Litter thrown up a sweeper's chute enters two bins through this upright wall. From the deck and the centre line: the chute arrives between 190 and 320 mm up, 206 mm to each side at the bottom and 171 mm at the top, parted in the middle by a steel angle 57 mm broad. The deck's opening, 512 mm wide, ends at the wall's front. Behind, the bins' mouths reach from 25 to 209 mm out and from 187 to 323 mm up, against a foam seal 448 mm wide and 164 mm high, centred 255 mm up. A cable panel stands 266 mm to the left, between 63 and 302 mm up, and puts up to 75 N on the wall. Dust and water; 200 a year.

The wall parts chute from bins, backs the seal and steadies the cable panel. One laser-cut sheet of 3 mm S235, welded to deck and chute, does all three.

Its two openings copy the chute's exit, so no ledge catches litter. They are about 3 mm smaller than the bins' mouths above, below and beside the middle, so litter falls inside the bin and not on the seal. The web left between them is 57 mm wide and lies behind the parting angle.

The foot is 532 mm wide, 10 mm more than the deck's opening on each side. The top, 345 mm up and 460 mm wide, stands 8 mm above the seal.

An ear 30 mm high reaches out to the cable panel. It projects 24.5 mm, so 75 N fore and aft gives 75 × 24.5/45 = 41 MPa.

CAD program (OpenSCAD, mm):

```openscad
// Bulkhead, drawn flat: x runs to the left from the centre line, y runs up, and the deck lies at y = 340.

$fn = 96;

WAIST = 340;
CASE_X = 256;
CASE_T = 3;
CHEEK_LEAN = 15;
MOUTH_Z = [530, 660];
SPLITTER = [40, 4];
BIN = [226, 440];
BIN_X = 117;
LOOM_X = 269;
LOOM_T = 3;
BULKHEAD_EAR = [560, 590];
SIDES = [1, -1];

TOP_R = 8;
MOUTH_R = 3;

low = MOUTH_Z[0];
high = MOUTH_Z[1];
inner = SPLITTER[0] / sqrt(2);
top = high + 25;

function chute_half(z) = CASE_X + 1 - (z - WAIST) * tan(CHEEK_LEAN);

// A tapered plate, sharp at the deck and rounded at the top.
module plate() {
    foot = CASE_X + 10;
    head = BIN_X + BIN[0] / 2;
    corner = 90 + atan((foot - head) / (top - WAIST));

    hull() {
        translate([-foot, WAIST]) square([2 * foot, 0.01]);
        for (s = SIDES)
            translate([s * (head - TOP_R / tan(corner / 2)), top - TOP_R])
                circle(TOP_R);
    }
}

module ear() {
    translate([0, BULKHEAD_EAR[0]])
        square([LOOM_X - LOOM_T, BULKHEAD_EAR[1] - BULKHEAD_EAR[0]]);
}

module mouth() {
    offset(r = MOUTH_R) offset(delta = -MOUTH_R)
        polygon([
            [inner, low],
            [chute_half(low), low],
            [chute_half(high), high],
            [inner, high]
        ]);
}

// A flat blank, half its thickness to each side of z = 0.
linear_extrude(height = CASE_T, center = true)
    difference() {
        union() {
            plate();
            ear();
        }
        mouth();
        mirror([1, 0]) mouth();
    }
```
